A prosthetic index finger is built on this part and then plugged into the palm. The datum is the knuckle axis, y to the finger's back, z along it. The finger turns 0 to 90° on a 4 mm pin there, its cheeks 11 mm apart. A forked link, 6 mm wide with a 3 mm gap, turns on a pin 2.5 mm thick and 10 mm long at y 0, z −5. A return spring, 4.4 mm thick, runs from the finger at y 5, z −4.5 to an anchor at y 5, z −25.5. The tendon pulls up to 215 N (350 N on the link's pin) and enters through an eyelet, 3.5 mm outside and 3 mm long, at y −8. The palm's seat is 11 × 26.7 mm with its floor at z −16.5, open below for the spring; an M2.5 screw comes from the back at z −12.5. A sideways knock of 29 N lands 62 mm out. 200 a year.

Link, spring and tendon all pass through the middle of a block under 11 mm wide. Such crossing channels are easy to print in PA12 and awkward to mill.

The plug is 10.6 mm wide and 26.3 mm long, 0.2 mm a side smaller than its seat. The link's slot, 6.4 mm wide, leaves two cheeks of 2.1 mm. The link's pin reaches 1.8 mm into each, and alone they would carry it at 350 / (2 × 1.8 × 2.5) = 39 MPa. A web 2.4 mm thick therefore stands between the link's prongs as a third bearing, which brings it to 23 MPa. The sideways knock, 1.8 N m over cheeks 8.5 mm apart, puts about 25 MPa on the knuckle bores.

A stem reaches down to z −28 and holds the spring's anchor pin, with a 5 mm channel right through for the spring. The eyelet is pressed into the foot, and an insert for the screw is melted into the back. The two bearing bores are reamed 0.1 mm over size.

The part in CadQuery (millimetres):

```python
"""Index mount."""

import cadquery as cq

GAP = 0.3  # between sintered pieces that pass each other
RUN = 0.1  # a reamed bearing over its pin
PRESS = 0.05
LINK_PIVOT = {"digit": (-3.5, -4.5), "index": (0, -5)}
ANCHOR_PIN = (5, -25.5)
KNUCKLE_PIN = (4, 15.6)
LINK_PIN = (2.5, 10)
STEM_PIN = (2, 8)
LINK_WIDTH = 6
FORK_GAP = 3
EYELET = (3.5, 3)
MOUNT_WIDTH, MOUNT_TOP, MOUNT_FOOT, MOUNT_FRONT, MOUNT_BACK = 10.6, -8.5, -16.5, -11.8, 14.5
STEM_WIDTH, STEM_END, STEM_FRONT, STEM_BACK, STEM_CORNER = 8, -28, 1.5, 8.2, 2.5
MOUNT_SCREW_Z, GUIDE_Y, LUG_RADIUS, FORK_BED = -12.5, -8, 4.5, -15
WEB_EYE, WEB_NECK, WEB_FOOT = 2.6, 4, (-5.5, 2.4)  # a third bearing for the link's pin, between the prongs: radius, width under it, from y and to y
FORK_FLOOR = {"digit": [(-8, MOUNT_TOP), (-7.6, -11), (-4.7, -11)], "index": [(-11, MOUNT_TOP), (-8.6, -11.2), (-4.7, -12.8)]}  # under the link
RETURN_SPRING_D = 4.4


def profile(corners, half):
    """A plate with its corners at (y, z), reaching half to each side of the middle."""
    return cq.Workplane("YZ").polyline(corners).close().extrude(half, both=True)


kind = "index"

plug = (
    cq.Workplane("XY", origin=(0, (MOUNT_FRONT + MOUNT_BACK) / 2, MOUNT_FOOT))
    .rect(MOUNT_WIDTH, MOUNT_BACK - MOUNT_FRONT)
    .extrude(MOUNT_TOP - MOUNT_FOOT)
    .edges("|Z").edges("<Y").fillet(4.5)
    .edges("|Z").edges(">Y").fillet(2.2)
    .faces("<Z").edges().chamfer(0.5)
)

lugs = (
    profile([(-6.5, MOUNT_TOP), (3.3, MOUNT_TOP), (LUG_RADIUS, LUG_RADIUS), (-2.4, LUG_RADIUS), (-6.5, -3.6)], MOUNT_WIDTH / 2)
    .edges("|X").edges("not <Z").fillet(3.6)
)
# buttress, under the finger's pin for the return spring
buttress = profile([(0, MOUNT_TOP), (8, MOUNT_TOP), (7.6, -7.2), (0, -3.6)], MOUNT_WIDTH / 2)
# more wall behind the bearing, inside the swing of the finger's pin for the return spring
wall = cq.Workplane("YZ").center(0.7, 0).circle(LUG_RADIUS - 0.1).extrude(MOUNT_WIDTH / 2, both=True)

stem = (
    profile([(STEM_FRONT, MOUNT_FOOT), (STEM_FRONT, STEM_END), (STEM_BACK, STEM_END), (STEM_BACK, MOUNT_FOOT)], STEM_WIDTH / 2)
    .edges("|X").edges("<Z").fillet(STEM_CORNER)
)

mount = plug.union(lugs).union(buttress).union(wall).union(stem)

for half, corners in ((LINK_WIDTH / 2 + 0.2, [*FORK_FLOOR[kind], (-4.7, FORK_BED), (3.5, FORK_BED), (4, -5), (6, -2), (6, 6), (-8, 6)]),  # the link's fork
                      (RETURN_SPRING_D / 2 + GAP, [(2.4, -30), (8.6, -30), (9.2, 0), (2.4, 0)]),  # the spring, right through
                      (1, [(GUIDE_Y - 1, -14), (GUIDE_Y + 1, -14), (GUIDE_Y + 2, -8), (GUIDE_Y - 3.2, -8)])):  # the tendon
    mount = mount.cut(profile(corners, half))

y, z = LINK_PIVOT[kind]
web_half = FORK_GAP / 2 - GAP
web = profile([(y + WEB_NECK / 2, z), (y - WEB_NECK / 2, z), *[(foot, FORK_BED) for foot in WEB_FOOT]], web_half)
eye = cq.Workplane("YZ").center(y, z).circle(WEB_EYE).extrude(web_half, both=True)
mount = mount.union(web.union(eye))

for point, d in (((0, 0), KNUCKLE_PIN[0] + RUN), (LINK_PIVOT[kind], LINK_PIN[0] + RUN), (ANCHOR_PIN, STEM_PIN[0])):
    mount = mount.cut(cq.Workplane("YZ").center(*point).circle(d / 2).extrude(MOUNT_WIDTH, both=True))

# heat-set insert M2.5
mount = mount.cut(cq.Workplane("XZ", origin=(0, MOUNT_BACK, MOUNT_SCREW_Z)).circle(3.5 / 2).extrude(7))
mount = mount.cut(cq.Workplane("XY", origin=(0, GUIDE_Y, MOUNT_FOOT)).circle((EYELET[0] - PRESS) / 2).extrude(EYELET[1]))

result = mount
```
